Two upright 8 mm rods guide the bed of a 3D printer. They are pushed up from below through the deck, and then each needs a seat that closes the hole and carries the rod's foot. That makes 800 seats a year.

From the rod's axis at the deck's underside: the rod ends 12 below. The deck's own hole, 8.4 before coating, sets the rod's position, so the seat must adapt to it and not pull the rod aside. Two M3 studs, 8 long, point down 14 to either side. Each has a collar 4.5 in diameter and 0.8 high. The bottom cover is 49.5 below.

The rod has 0.6 of end play at its top, so it stands on this seat: a few newtons. The overhanging bed presses it sideways with about 5.5 N.

A light load and a plain shape suit a printed ABS piece, made standing on its flange. Only the socket needs a fit, so it is reamed: 8.02 in diameter and 12 deep, with a lead-in for the rod.

The boss is 16 in diameter, which leaves 4 of wall around the rod, and 16 high, which leaves a floor below it. That uses a third of the height above the bottom cover.

The flange is a rounded bar, 42 x 14 and 4 thick. Its two 8 mm holes take brass sleeves with a 5.4 bore. These stop the nuts from squeezing the ABS, which would creep and let the seat work loose. They also leave 0.45 all round the studs' collars. The seat therefore centres itself on the rod where the deck holds it, and is tightened there.

The part in CadQuery (millimetres):

```python
"""Lower rod seat, drawn upside down: z = 0 is its face on the deck's underside, and +z points down in the printer."""

import math
import cadquery as cq

LEAD_IN = 0.4
STUD_HOLE = 5.4
FOOT_LIMITER = (8, STUD_HOLE)
ROD_SEAT = 8.02
FOOT_T = 4  # printed feet under the stud nuts
SOCKET_DEPTH = 12
SEAT_STUDS = 28
SEAT_H = 16


def drill_point(d):
    return d / 2 / math.tan(math.radians(59))


def hole(d, depth, lead):
    """A hole from its mouth inward, with a lead-in chamfer and a drill's point."""
    return (
        cq.Workplane("XZ")
        .polyline([
            (0, 0),
            (d / 2 + lead, 0),
            (d / 2, lead),
            (d / 2, depth),
            (0, depth + drill_point(d)),
        ])
        .close()
        .revolve(360, (0, 0, 0), (0, 1, 0))
    )


seat = (
    cq.Workplane("XY")
    .slot2D(SEAT_STUDS + 14, 14, 90)
    .pushPoints([(0, -SEAT_STUDS / 2), (0, SEAT_STUDS / 2)])
    .circle(FOOT_LIMITER[0] / 2)
    .extrude(FOOT_T)
    .union(cq.Workplane("XY").circle(16 / 2).extrude(SEAT_H))
    .cut(hole(ROD_SEAT, SOCKET_DEPTH, LEAD_IN))
)

result = seat
```
